A satellite receiver with a built-in compass has to sit as high as possible under a drone's front cover, with a bus hub in the space below it. Design the stand.

Work from the deck's top face and the middle of the hub. The receiver is a puck, 62 mm across, 16 mm high and 45 g, stuck on with an adhesive pad. The hub is 50 mm long in the stand's direction, 36 mm wide and 14 mm high, and its leads come out on the sides. The deck has two M3 threads, 39.5 mm from the middle, one beyond each end of the hub. On one long side the cover slopes down: its inside is 59 mm above the deck at 25 mm from the middle and 56 mm at 31 mm. It is higher over the rest of the puck.

Nothing near the compass may be magnetic. Rotor vibration is constant; the space is dry. One a drone, 3,000 a year.

A compass rules out ordinary steel, so the stand is 5052-H32 aluminium, which also folds without cracking. It is one strip, 40 mm wide and 2 mm thick, laser-cut and bent four times into a bridge with inner radii of 2 mm.

The top is 42 mm above the deck. The puck's rounded rim comes closest to the cover at about 27 mm off its middle. It is still 14 mm high there, so without its pad it ends near 56 mm, under a cover at 58 mm. The adhesive pad takes its thickness out of those 2 mm, so it may be 1 mm thick at most, which leaves about 1 mm free. The legs stand 58 mm apart inside, which leaves 4 mm at each end of the 50 mm hub. Both long sides stay open for its leads.

The feet turn outward, so that a driver reaches the two M3 screws from above beside the legs. Their holes are 3.6 mm, which takes up the error of four bends. The load is only 45 g, so the sheet is chosen for stiffness and easy folding, not strength.

The part in OpenSCAD (millimetres):

```openscad
// Module plate. Carries the satellite antenna and its compass close under the cover

$fn = 96;
eps = 0.01;

SIDES = [1, -1];
SHEET_T = 2;
BEND_R = 2;
BRIDGE_W = 40;
BRIDGE_X = 30;
BRIDGE_H = 42;
BRIDGE_FOOT = 14;
BRIDGE_SCREW_X = BRIDGE_X + BRIDGE_FOOT - 4.5;

function reversed(points) = [for (i = [len(points) - 1 : -1 : 0]) points[i]];

function arc(centre, r, from, to, steps = $fn / 4) =
    [for (i = [0 : steps]) let (a = from + (to - from) * i / steps)
        centre + r * [cos(a), sin(a)]];

// One face of the sheet from the right foot to the middle of the bridge, d outwards from the sheet's middle
function half_face(d) =
    let (r = BEND_R + SHEET_T / 2)
    concat(
        [[BRIDGE_X + BRIDGE_FOOT, SHEET_T / 2 + d]],
        arc([BRIDGE_X + r, SHEET_T / 2 + r], r - d, 270, 180),
        arc([BRIDGE_X - r, BRIDGE_H - SHEET_T / 2 - r], r + d, 0, 90)
    );

function face(d) =
    concat(half_face(d), [for (p = reversed(half_face(d))) [-p[0], p[1]]]);

// The section of the bent sheet
module strip() {
    polygon(concat(face(SHEET_T / 2), reversed(face(-SHEET_T / 2))));
}

module plate() {
    difference() {
        rotate([90, 0, 0])
            linear_extrude(BRIDGE_W, center = true)
                strip();
        for (side = SIDES)
            translate([side * BRIDGE_SCREW_X, 0, -eps])
                cylinder(d = 3.6, h = SHEET_T + 2 * eps);
    }
}

plate();
```
